A tubular air filter element hangs in a bowl: 29 mm outside, 23 mm inside, 35 mm long. We need the part that closes its lower end, holds it up against the cap above, and keeps moving air off the water collected below.

Take the element's lower face as datum. An M5 stud comes down the axis and ends 1.25 mm above it. The bowl is 33.8 mm across inside at this level, and water must run down its wall past the part. The bowl stays nearly cylindrical to 41 mm below the datum and ends in a hemisphere. At least 30 cm³ of water must fit under the part.

Air flows through the element from outside to inside, and none may bypass it. A clogged element holds back about 0.5 bar. Fitters change it by hand, without tools, with wet fingers. 20,000 a year, 0 to 50 °C.

Closing the element and shielding the water can be done by one disc. It is 31 mm across, which leaves about 1.4 mm all round for water to run down the wall. Its skirt ends 7 mm below the element. Under it remain 34 mm of cylinder, about 30 cm³, and the round end with about 9 cm³.

A 22.8 mm spigot centres the element, and a flat face as wide as the element closes its end. The M5 thread sits in a boss that rises 12 mm inside the element, so it engages 10.75 mm of stud. The hole is blind, because a through hole would let unfiltered air in along the thread. The pressure drop pushes the baffle upward with 0.05 × 415 = 21 N, so it helps to keep the joint shut.

A rib across the underside gives fingers a grip. I mould it in acetal, thread included, since it hangs in wet air all its life.

The part in OpenSCAD (millimetres):

```openscad
// Baffle.

$fn = 96;

DRAFT = 1;
PLAY = 0.2;  // spigot in the element's bore, on the diameter; also the skirt's flare, on the radius
ELEMENT_D = 29;
ELEMENT_BORE = 23;
STUD_D = 5;
STUD_BOSS_L = 12;
BAFFLE_D = 31;
eps = 0.01;

r = BAFFLE_D / 2;
seat = ELEMENT_D / 2;

function lean(length, angle) = abs(length) * tan(angle);

// Revolves an outline of (r, z) about z.
module turned(outline) {
    rotate_extrude() polygon(outline);
}

// A round boss or hole along z, d across at its start and narrowing toward its end.
module peg(d, start, end, taper = 0) {
    turned([[0, start], [d / 2, start], [d / 2 - lean(end - start, taper), end], [0, end]]);
}

// A rectangular boss along z, w by h at its start and narrowing toward its end.
module pad(w, h, start, end, taper = 0) {
    inset = 2 * lean(end - start, taper);
    translate([0, 0, start])
        rotate([end < start ? 180 : 0, 0, 0])
            linear_extrude(height = abs(end - start), scale = [(w - inset) / w, (h - inset) / h])
                square([w, h], center = true);
}

difference() {
    union() {
        difference() {
            union() {
                turned([
                    [0, 0], [seat, 0], [r - PLAY, -3], [r, -7],
                    [r - 2, -7], [r - 2.2, -3.8], [r - 3.5, -2.4], [0, -2.4]
                ]);
                pad(1.8, BAFFLE_D - 3, -2, -7, DRAFT);  // finger grip
                peg(ELEMENT_BORE - PLAY, 0, 3, DRAFT);
            }
            peg(ELEMENT_BORE - 3.2 + 2 * lean(eps, DRAFT), 3 + eps, 0, DRAFT);
        }
        peg(2 * STUD_D + 0.5, 0, STUD_BOSS_L, DRAFT);
    }
    peg(STUD_D, 0, STUD_BOSS_L + eps);
}
```
